At each end of a robot head's tilt shaft, a flat arm that carries the screen must be squeezed so tightly that it can't rattle. This piece spreads the clamping force over the arm.
- The arm is 3 mm steel, with a 14 mm hole that has one flat side. It is rounded to a 16 mm radius about the shaft.
- The shaft's 14 mm end reaches 2.8 mm into that hole and has an M5 thread in its centre.
- Clamping force: about 5 kN.
- A plastic cover lies 4.5 mm outside the arm. Nothing may touch it, the fastener's head included.
- Indoors; seldom undone.
- 300 a year, two for each robot.

Only 4.5 mm is free over the arm, and a button head alone would take 2.75 mm of it. I therefore sink the screw's head into the washer. An M5 countersunk head is 3.1 mm deep, so the washer is 4 mm thick, which leaves metal under the cone and 0.5 mm to the cover.

The outside diameter is 24 mm. The washer bridges the 14 mm hole and bears on the ring round it, about 300 mm², with 17 MPa under 5 kN. It also stays inside the arm's 32 mm end. As the shaft ends 0.2 mm below the arm's face, the force goes through the arm and not into the shaft's end.

C45 steel resists the dishing that the screw's cone causes. The piece is drilled and countersunk in bright bar, parted off and blackened, with a 5.5 mm hole for the screw.

The part in CadQuery (millimetres):

```python
"""Shaft washer."""

import cadquery as cq

SHAFT_WASHER = (24, 4)  # it squeezes an arm against the shaft's shoulder: 6 N m of friction a side
CLEAR = {3: 3.4, 4: 4.5, 5: 5.5, 6: 6.6, 8: 9}


def countersinks(body, d, places):
    """For ISO 10642 heads."""
    return body.faces(">Z").workplane(origin=(0, 0, 0)).pushPoints(places).cskHole(CLEAR[d], 2 * 1.12 * d, 90)


diameter, height = SHAFT_WASHER
washer = cq.Workplane("XY").circle(diameter / 2).extrude(height)
washer = countersinks(washer, 5, [(0, 0)])

result = washer
```
